Behind the motor of a wafer dryer, a small gas cylinder pushes a lever whose roller turns a cam on the shaft, so that the rotor stops upright; one bracket must hold cylinder, lever and speed sensor in line with the shaft, in 200 machines a year. Seen from the machine's front, and measured from the shaft's axis and the motor's rear face, which has four M4 screws on a 94 mm circle, at 45 degrees to the upright, and a 26 mm hub turning in its middle, the lever's pivot, on an M5 screw, is 33 mm to the left and 44.6 mm up, and the cylinder, 39.5 mm square with M5 threads on a 26 mm square and a 10 mm rod, has its front face 67.5 mm to the left and its axis 45.4 mm down and 29 mm back. The sensor, an 8 x 14 mm fork on M3 screws 19 mm apart, seats 52 mm to the right and 41 mm back, at a 72 mm disc; the cylinder pushes with up to 100 N, in clean-room air.

Cylinder and sensor face each other across the shaft, and the lever's pivot lies between them, so a channel has a face for each. I laser-cut it from 5 mm 304 sheet and bend both flanges backward. The cylinder's two holes next to the web start 3.3 mm from the bend, and the motor's two on the right 6.5 mm. Bending pulls holes out of round when they lie nearer than about twice the sheet, 10 mm, so these four are drilled afterwards. It doesn't rust and needs no coat that could flake in a clean room.

- **Web:** 119.5 mm wide over the flanges and 124 mm long. The motor's own four screws hold it, and a 36 mm hole leaves 5 mm round the turning hub.
- **Left flange:** it takes the cylinder, with a 14 mm hole for the rod. The 100 N act 24 mm from the web. Even if only a strip as wide as the cylinder bends, that is 2,400 / (39.5 × 5² / 6) = 15 MPa.
- **Right flange:** a 9 x 15 mm window lets the fork reach the disc with 0.5 mm to spare on each side.
- **Threads:** 5 mm gives the pivot's M5 screw six turns, so it needs no nut beside the motor.

Both flanges are 52 mm deep, which reaches past cylinder and sensor.

CAD program (CadQuery, mm):

```python
"""Positioner bracket. A channel: one flange takes the cylinder, the other the speed sensor.

Seen from the machine's front, x runs right and y up from the shaft's axis. The motor's rear face is z = 0, and the flanges run back toward -z.
"""

from math import atan2, cos, degrees, radians
import cadquery as cq

CLEAR = {3: 3.4, 4: 4.5, 5: 5.5, 6: 6.6, 8: 9}
CAP_END_W = -380
CAP_SCREW_R = 47
DISC_W = -420
DISC_T = 2
STROKE = 25
LEVER_ARM = 45
LEVER_W = -409
LEVER_SWING = degrees(atan2(STROKE / 2, 2 * LEVER_ARM))
PIVOT_AT = (-33, LEVER_ARM * cos(radians(LEVER_SWING)))
CLEVIS_AT, CLEVIS_L = (PIVOT_AT[0] - STROKE / 2, PIVOT_AT[1] - 2 * LEVER_ARM), 16
CYLINDER_HOLES = 26
CYLINDER_ROD_D = 10
CYLINDER_NOSE = 6
CYLINDER_U = CLEVIS_AT[0] - CLEVIS_L - CYLINDER_NOSE
BRACKET_T, BRACKET_U, BRACKET_V, BRACKET_REACH = 5, 52, (-68, 56), 52
SENSOR_SCREW_V = 9.5


def channel_block(inset, radius):
    """A block the length of the channel, inset from its outside, with round edges toward the motor."""
    return (
        cq.Workplane("XY", origin=(CYLINDER_U + inset, BRACKET_V[0], -BRACKET_REACH))
        .box(
            BRACKET_U - CYLINDER_U - 2 * inset,
            BRACKET_V[1] - BRACKET_V[0],
            BRACKET_REACH - inset,
            centered=False,
        )
        .edges("|Y and >Z")
        .fillet(radius)
    )


SENSOR_W = DISC_W - DISC_T / 2

top = cq.Workplane("XY")
cylinder_flange = cq.Workplane("YZ", origin=(CYLINDER_U + BRACKET_T, CLEVIS_AT[1], LEVER_W - CAP_END_W))
sensor_flange = cq.Workplane("YZ", origin=(BRACKET_U, 0, SENSOR_W - CAP_END_W))

bracket = channel_block(0, 2 * BRACKET_T).cut(channel_block(BRACKET_T, BRACKET_T))

bracket = (
    bracket.copyWorkplane(top)
    .pushPoints([(0, 0)])
    .hole(36, BRACKET_T)
    .copyWorkplane(top)
    .polarArray(CAP_SCREW_R, 45, 360, 4)
    .hole(CLEAR[4], BRACKET_T)
    .copyWorkplane(top)
    .pushPoints([PIVOT_AT])
    .hole(5, BRACKET_T)
)

bracket = (
    bracket.copyWorkplane(cylinder_flange)
    .pushPoints([(0, 0)])
    .hole(CYLINDER_ROD_D + 4, BRACKET_T)
    .copyWorkplane(cylinder_flange)
    .rarray(CYLINDER_HOLES, CYLINDER_HOLES, 2, 2)
    .hole(CLEAR[5], BRACKET_T)
)

sensor_window = sensor_flange.rect(9, 15).extrude(-BRACKET_T).edges("|X").fillet(1)
bracket = (
    bracket.copyWorkplane(sensor_flange)
    .pushPoints([(-SENSOR_SCREW_V, 0), (SENSOR_SCREW_V, 0)])
    .hole(3, BRACKET_T)
    .cut(sensor_window)
)

result = bracket
```
